Near the end of a servo's gear train, this flat wheel brings the drive on to the last pinion. It carries 0.295 N m when the servo stalls.

- It is driven by a pinion of 7 teeth: module 0.3, 25 degrees, profile shift +0.5, 5.55 mm away. The reduction must be above 4.
- It is fixed on a pinion of 8 teeth: module 0.3, 25 degrees, profile shift +0.45. The ends of these teeth are turned down to 2.71 across over 1.1 mm, with a tapered nose.
- It overlaps the output gear, 6.3 away, between that gear's toothed wheel and a collar. The gap is 1.35 high, and the shaft in it is 3.1 across.
- It runs in grease, both ways.
- 5,000 wheels are needed a year.

A distance of 5.55 from a seven-tooth pinion at module 0.3 fixes 30 teeth, or 4.29 to 1. The profile shift of -0.5 balances the pinion's. It also keeps the tips to 9.33 across, which passes the output's shaft with 0.085 to spare.

The load is 0.295 / 0.0045 = 66 N on a face of 1.1 mm, all that the gap allows with clearance above and below. That is hard on the flanks at stall, so the steel is 16MnCr5, case-hardened.

A round press fit in so thin a wheel could slip. The hole is broached to the shape of the eight pinion teeth, cut short at 2.7, with a 2.15 pilot in the middle. The teeth carry the torque, and a press of 0.01 only holds the wheel in place. The blank is turned, broached and then hobbed.

The part in CadQuery (millimetres):

```python
"""Third wheel."""

from math import acos, cos, pi, radians, sin, tan
import cadquery as cq


class Teeth:
    """Involute spur teeth; the addendum is in modules, and the backlash comes off each tooth's thickness."""

    def __init__(self, count, shift, addendum, pressure_angle=25, backlash=0.006):
        self.count = count
        self.shift = shift
        self.addendum = addendum
        self.pressure_angle = pressure_angle
        self.backlash = backlash

    @property
    def pitch_d(self):
        return MODULE * self.count

    @property
    def tip_d(self):
        return self.pitch_d + 2 * MODULE * (self.addendum + self.shift)

    @property
    def root_d(self):
        return self.pitch_d - 2 * MODULE * (1.25 - self.shift)


class Cluster:
    """A wheel pressed on the turned-down tooth ends of its pinion."""

    def __init__(self, wheel, pinion, pilot_d, seat_d, seat_l):
        self.wheel = wheel
        self.pinion = pinion
        self.pilot_d = pilot_d
        self.seat_d = seat_d
        self.seat_l = seat_l


MODULE = 0.3
THIRD = Cluster(Teeth(30, -0.5, 1.05), Teeth(8, 0.45, 0.85), pilot_d=2.15, seat_d=2.7, seat_l=1.1)
SEAT_PRESS = 0.01
ROOT_RISE = 0.07  # the tooth roots are rounded over this height


def tooth_outline(teeth, thinner=0.0):
    """All teeth of a gear, one of them on +x."""
    angle = radians(teeth.pressure_angle)
    base_r, root_r, tip_r = teeth.pitch_d / 2 * cos(angle), teeth.root_d / 2, teeth.tip_d / 2
    thickness = MODULE * (pi / 2 + 2 * teeth.shift * tan(angle)) - teeth.backlash - thinner

    def polar(r, turn):
        return (r * cos(turn), r * sin(turn))

    def flank(r, middle, side):
        roll = acos(min(base_r / r, 1))
        turn = middle + side * (thickness / teeth.pitch_d + tan(angle) - angle - tan(roll) + roll)
        return polar(r, turn)

    fillet_r, step = root_r + ROOT_RISE, 2 * pi / teeth.count
    middle_r = (base_r + tip_r) / 2
    outline = cq.Workplane("XY").moveTo(*flank(fillet_r, 0, -1))
    for middle in (k * step for k in range(teeth.count)):
        outline = (
            outline.lineTo(*flank(base_r, middle, -1))
            .threePointArc(flank(middle_r, middle, -1), flank(tip_r, middle, -1))
            .threePointArc(polar(tip_r, middle), flank(tip_r, middle, 1))
            .threePointArc(flank(middle_r, middle, 1), flank(base_r, middle, 1))
            .lineTo(*flank(fillet_r, middle, 1))
            .threePointArc(polar(root_r, middle + step / 2), flank(fillet_r, middle + step, -1))
        )
    return outline.close()


def drive_hole(gear):
    """The hole of a wheel: its pinion's teeth, cut short at the seat."""
    seat = cq.Workplane("XY").circle(gear.seat_d / 2).extrude(gear.seat_l)
    pilot = cq.Workplane("XY").circle(gear.pilot_d / 2).extrude(gear.seat_l)
    return tooth_outline(gear.pinion, SEAT_PRESS).extrude(gear.seat_l).intersect(seat).union(pilot)


gear = THIRD

wheel = tooth_outline(gear.wheel).extrude(gear.seat_l).cut(drive_hole(gear))

result = wheel
```
